The robot's camera head is an arch-shaped frame with a cover in front and another behind. Seal each joint against driving rain.

Datum: the bottom of the joint, on its centre line.
- The frame is 108 mm wide and 117 high. Its opening is 92 mm wide and 110 high, with 6.5 mm corners at the top, and runs out at the bottom, where sealant takes over.
- The covers are 107.6 mm wide, and their screws leave a gap of 1 mm to the frame.
- M3 screws cross the joint at x ±49.5, 108 mm up, and at x ±50, 15 and 54.5 mm up.

The covers come off for repairs, so the seal must survive that. Sun, frost and rain; 200 a year.

The faces are flat and narrow, so a gasket cut from sheet does the job; an O-ring groove would find no room beside the screws. EPDM stands sun and frost, and doesn't stick to the covers like a paste would.

The sheet is 1.2 mm thick. In the 1 mm gap it is squeezed by 17 %, enough to seal without bowing the covers between screws.

The shape is an upside-down U, 107.6 mm wide, flush with the cover. Its legs are 7.8 mm wide and its top 7 mm. The six 3.4 mm holes pass the M3 screws and leave at least 2 mm of rubber on either side, so water that creeps along a screw still meets a sealed land.

The model, in CadQuery:

```python
"""Head gasket. Between the frame and a cover; Y points up, and the bottom of the joint lies at Y = 627."""

import cadquery as cq

CLEAR = {2: 2.4, 3: 3.4, 4: 4.5, 5: 5.5, 6: 6.6}
HEAD_X = 54
HEAD_Z1 = 744
HEAD_FLOOR_Z = 627
FRAME_T = 8
FRAME_IN, ROOF_Z = HEAD_X - FRAME_T, HEAD_Z1 - 7
COVER_SCREWS = [(-49.5, 735), (49.5, 735)]
HEAD_COVER_X = 53.8
TIE_SCREWS = [(x, z) for x in (-50, 50) for z in (642, 681.5)]
GASKET_SHEET = 1.2

frame_arch = (
    cq.Workplane("XY", origin=(0, HEAD_FLOOR_Z - 30, 0))
    .box(2 * FRAME_IN, ROOF_Z - HEAD_FLOOR_Z + 30, GASKET_SHEET, centered=(True, False, False))
    .edges("|Z and >Y")
    .fillet(6.5)
)

gasket = (
    cq.Workplane("XY", origin=(0, HEAD_FLOOR_Z, 0))
    .box(2 * HEAD_COVER_X, HEAD_Z1 - HEAD_FLOOR_Z, GASKET_SHEET, centered=(True, False, False))
    .edges("|Z")
    .fillet(1)
    .cut(frame_arch)
    .faces(">Z")
    .workplane(origin=(0, 0, GASKET_SHEET))
    .pushPoints(COVER_SCREWS + TIE_SCREWS)
    .hole(CLEAR[3])
)

result = gasket
```
